This part grips round goods of 16 to 20 mm with three fingers on a small air-driven gripper, holding 0.1 kg at 2 g with -60 kPa inside, and opens to at least 28 mm at +50 kPa; it must also stand -80 kPa. It fits by hand, without tools, on an aluminium plug whose flange is 26.5 mm across. Measured down from the flange's underside, the plug has a groove 20 mm in diameter to 4 mm, a 23 mm land to 5 mm, and a taper to 18.5 mm at 12 mm, where the air enters. At +50 kPa the air pushes the part off with 21 N. It may reach 45 mm below the flange and 45 mm across with the fingers open, gets wiped with alcohol, and is needed 3,000 times a year.

The part has to be hand, motor and seal at once, so I make it in one piece of 60 Shore A silicone, cured in a heated mould. The fingers stand on the floor of a 32 mm bulb. Vacuum lifts the floor and tips them inward.

- The floor is 1.3 mm thick, to bend. A third of its inner 24 mm circle, 151 mm² at least 6.4 mm from the finger's hinge in the wall, gives 58 N mm at -60 kPa. On 20 mm goods each finger closes by 0.75 mm, and bending the silicone takes 8 of that. The 50 left, 13 mm from the root and at a friction of 0.5, let three fingers hold 5.8 N, against the 2 N needed.
- Each finger is 3.75 mm thick and reaches in to a circle of 21.5 mm, for the sake of 16 mm goods. On these it closes by 2.75 mm, and bending takes about 11 N mm per millimetre, so 30. The 28 left hold 3.2 N. At +50 kPa the air gives 48 N mm, which moves each tip out by 4.4 mm, so the fingers open to 29 mm between their edges, which then stand nearer the axis than their middles, against the 28 mm needed. Both needs are still met if bending takes 13 N mm per millimetre.
- A 1.5 mm floor with a 1.4 mm hinge would take 16 N mm per millimetre, as bending goes with the cube of the thickness. On 16 mm goods, 3 mm fingers would then spend 56 N mm on closing by 3.5 mm, and the 2 left would hold only 0.2 N. Fingers that reach in to 20 mm would hold 3 N, but open only to 25 mm.
- A 45° gusset makes each finger one lever with the floor. It leaves the lowest 5.25 mm of the inner face straight.
- The side wall is 3 mm thick at the equator and the neck, against buckling. Above the fingers' roots it thins to about 1.2 mm, as their hinge. The air on the floor pulls the hinge with 0.28 MPa at +50 kPa and presses it with 0.45 MPa at -80 kPa, and it is too short to buckle. Between the gussets the floor spans 9 mm, which at -80 kPa bends it with 0.7 MPa. Silicone of this hardness tears at about 6 MPa or more.
- The lip is 19 mm in bore and 4 mm tall, and the neck's bore is 22 mm. Each is 1 mm under its seat, so both seal by stretch.

The mould parts at the bulb's equator and leaves a 0.1 mm bead there, clear of the gripping faces. A 6 mm pad inside, 0.3 mm high, takes the mark of the mould's air valve, so the mark doesn't thin the working floor.

The model, in CadQuery:

```python
"""Finger head. Origin on the axis at the finger tips, Z up; the plug's flange bears on the mouth at Z = 40."""

import cadquery as cq

FINGERS = 3
FINGER_LENGTH = 13
FINGER_OUTER_D = 29
FINGER_THICK = 3.75  # reaches in to a circle of 21.5 mm; a wider one weakens the grip on work of 16 mm, a narrower one opens less
FINGER_SPAN = 70  # degrees
FINGER_EDGE_R = 0.5
FINGER_ROOT_R = 0.5
GRIP_FACE = 5.25  # the straight end of a finger's inner face; work of 20 mm goes 6 deep, up to the gusset
GUSSET_SPAN = 56  # degrees; the gusset makes finger and floor one stiff lever, and leaves room beside it for the root's fillet
FRONT = -90  # bearing of the first finger
BULB_D = 32
BULB_HEIGHT = 13
BULB_EDGE_R = 2
BULB_BLEND_R = 3
SEAM_R = 0.1  # the bead that the mould's parting leaves round the bulb
NECK_D = 28
NECK_HEIGHT = 14
MOUTH_D = 28.6  # the flare that the plug gives the neck is moulded in
RIM_R = 0.4
WALL = 3  # keeps the bulb from buckling under vacuum
FLOOR = 1.3  # the diaphragm that tips the fingers; thicker, it takes too much of the air's force to bend
FLOOR_D = 27.7  # thins the wall to a hinge of 1.2 mm above the fingers' roots
FLOOR_EDGE_R = 0.9
PAD_D = 6  # the mould's air valve seats here, and leaves its mark clear of the diaphragm
PAD_HEIGHT = 0.3
LIP_D = 19  # the lip holds the head on against the air, even on an oily seat; a worn head is peeled off from one side
LIP_HEIGHT = 4  # keeps the lip from rolling over its shoulder
LIP_LEAD = 0.8
FINGER_MID_R = (FINGER_OUTER_D - FINGER_THICK) / 2
FLOOR_Z = FINGER_LENGTH + FLOOR
PAD_Z = FLOOR_Z + PAD_HEIGHT
EQUATOR_Z = FINGER_LENGTH + BULB_HEIGHT / 2
NECK_Z = FINGER_LENGTH + BULB_HEIGHT
HEAD_HEIGHT = NECK_Z + NECK_HEIGHT
NECK_BORE = NECK_D - 2 * WALL


def corner(point):
    """Selects the sketch's vertex at the given point."""
    return cq.selectors.NearestToPointSelector(point)


def gusset():
    """The wedge on +X that rises at 45 degrees from a finger's inner face into the floor."""
    foot_z = GRIP_FACE - FINGER_THICK / 2
    return (
        cq.Workplane("XZ")
        .polyline([(FINGER_MID_R, foot_z), (FINGER_MID_R, FLOOR_Z), (FINGER_MID_R - FLOOR_Z + foot_z, FLOOR_Z)])
        .close()
        .revolve(GUSSET_SPAN, (0, 0, 0), (0, 1, 0))
        .edges("%LINE")
        .sort(lambda edge: edge.Length())[-2:]
        .fillet(FINGER_EDGE_R)
        .rotate((0, 0, 0), (0, 0, 1), -GUSSET_SPAN / 2)
    )


def finger():
    """One finger on +X: a sector of a ring that reaches up into the bulb's wall, with its gusset."""
    return (
        cq.Workplane("XZ")
        .moveTo(FINGER_MID_R, FLOOR_Z / 2)
        .rect(FINGER_THICK, FLOOR_Z)
        .revolve(FINGER_SPAN, (0, 0, 0), (0, 1, 0))
        .edges("not >Z")
        .fillet(FINGER_EDGE_R)
        .rotate((0, 0, 0), (0, 0, 1), -FINGER_SPAN / 2)
        .union(gusset())
    )


def chamber():
    """The air room in the head, with the lip at its mouth."""
    floor_edge = (FLOOR_D / 2, FLOOR_Z)
    waist = (NECK_BORE / 2, NECK_Z - WALL / 4)
    lip_z = HEAD_HEIGHT - LIP_HEIGHT
    section = (
        cq.Sketch()
        .arc(floor_edge, (BULB_D / 2 - WALL, EQUATOR_Z), waist)
        .segment((NECK_BORE / 2, lip_z))
        .segment((LIP_D / 2, lip_z))
        .segment((LIP_D / 2, HEAD_HEIGHT - LIP_LEAD))
        .segment((LIP_D / 2 + LIP_LEAD, HEAD_HEIGHT))
        .segment((0, HEAD_HEIGHT))
        .segment((0, PAD_Z))
        .segment((PAD_D / 2, PAD_Z))
        .segment((PAD_D / 2 + 3 * PAD_HEIGHT, FLOOR_Z))
        .close()
        .assemble()
        .vertices(corner(floor_edge)).fillet(FLOOR_EDGE_R).reset()
        .vertices(corner(waist)).fillet(BULB_BLEND_R + WALL).reset()
        .vertices(corner((NECK_BORE / 2, lip_z)) + corner((LIP_D / 2, lip_z))).fillet(RIM_R).reset()
    )
    return cq.Workplane("XZ").placeSketch(section).revolve(360, (0, 0, 0), (0, 1, 0))


def bulb_with_fingers():
    """The head's outside, as one full solid."""
    floor_edge, waist, rim = (NECK_D / 2, FINGER_LENGTH), (NECK_D / 2, NECK_Z), (MOUTH_D / 2, HEAD_HEIGHT)
    one_finger = finger().val()
    section = (
        cq.Sketch()
        .arc(floor_edge, (BULB_D / 2, EQUATOR_Z), waist)
        .segment(rim)
        .segment((0, HEAD_HEIGHT))
        .segment((0, FINGER_LENGTH))
        .close()
        .assemble()
        .vertices(corner(floor_edge)).fillet(BULB_EDGE_R).reset()
        .vertices(corner(waist)).fillet(BULB_BLEND_R).reset()
        .vertices(corner(rim)).fillet(RIM_R).reset()
        .push([(BULB_D / 2, EQUATOR_Z)]).circle(SEAM_R).reset()
        .clean()
    )
    bulb = cq.Workplane("XZ").placeSketch(section).revolve(360, (0, 0, 0), (0, 1, 0))
    fingers = (
        cq.Workplane("XY")
        .polarArray(0, FRONT, 360, FINGERS)
        .eachpoint(lambda location: one_finger.moved(location))
    )

    def at_root(edge):
        """Whether the edge runs where a finger meets the bulb."""
        middle = cq.Vertex.makeVertex(*edge.positionAt(0.5).toTuple())
        return bulb.val().distance(middle) < 0.01 and any(f.distance(middle) < 0.01 for f in fingers.vals())

    return bulb.union(fingers).edges().filter(at_root).fillet(FINGER_ROOT_R)


result = bulb_with_fingers().cut(chamber())
```
